Four M4 screws draw the two plastic halves of a gripper clamp together. Each needs a hard stop in the upper half that sets the gap between the halves and keeps the screw's force off the plastic.

Measured from the upper half's top face, the screw head (8 mm across) bears at 3 mm depth. At 9 mm the stop meets a bronze threaded insert, a 7 mm hexagon with a 4.2 mm thread mouth. The screw, tightened to 1.5 N m, pulls up to 1.9 kN.

The plastic is moulded round the piece in a boss 12.2 mm across at its end, and must hold it against moving either way. The place is sealed from wash water but may see damp during a change. Yearly need: 8,000.

Head seat and stop are 6 mm apart, so the sleeve is 6 mm long and both ends are working faces. I turn it from stainless 304 bar and face the parted end in a second set-up, because its length sets the clamp's gap.

The outside is 7 mm, which lands wholly on the 7 mm hexagon. The bore is 4.5 mm, clearing the screw by 0.25 mm a side, with 0.3 mm chamfers at both mouths. That leaves a ring from 5.1 to 7 mm, or 18 mm²: 1,900 / 18 = 106 MPa on the bronze.

A groove 2 mm wide and 6.1 mm in diameter lets the plastic grip the sleeve in both directions. The wall there still has 13.3 mm², so the stress is 143 MPa. The groove sits in the middle, and the sleeve can go into the mould either way up.

CAD program (CadQuery, mm):

```python
"""Stop sleeve. The screw head bears on it at z = 0, which is 3 mm below the upper half's top face."""

import cadquery as cq

STOP_DEPTH = 9  # from the upper half's top face to where the sleeve meets the bronze insert
HEAD_H = 2
HEAD_SUNK = 1
INSERT_CHAMFER = 0.3
INSERT_GROOVE_W = 2
SLEEVE_D = 7  # takes the screw's preload off the plastic
SLEEVE_BORE = 4.5
SLEEVE_GROOVE_D = 6.1
RECESS_DEPTH = HEAD_SUNK + HEAD_H
SLEEVE_L = STOP_DEPTH - RECESS_DEPTH


def sleeve_blank():
    """The outside of a stop sleeve, alike from both ends."""
    groove = (
        cq.Workplane("XY")
        .workplane(offset=-SLEEVE_L / 2)
        .circle(SLEEVE_D)
        .circle(SLEEVE_GROOVE_D / 2)
        .extrude(INSERT_GROOVE_W / 2, both=True)
    )
    return cq.Workplane("XY").circle(SLEEVE_D / 2).extrude(-SLEEVE_L).cut(groove)


sleeve = (
    sleeve_blank()
    .faces(">Z")
    .workplane()
    .hole(SLEEVE_BORE)
    .edges(cq.selectors.RadiusNthSelector(0))
    .chamfer(INSERT_CHAMFER)
)

result = sleeve
```
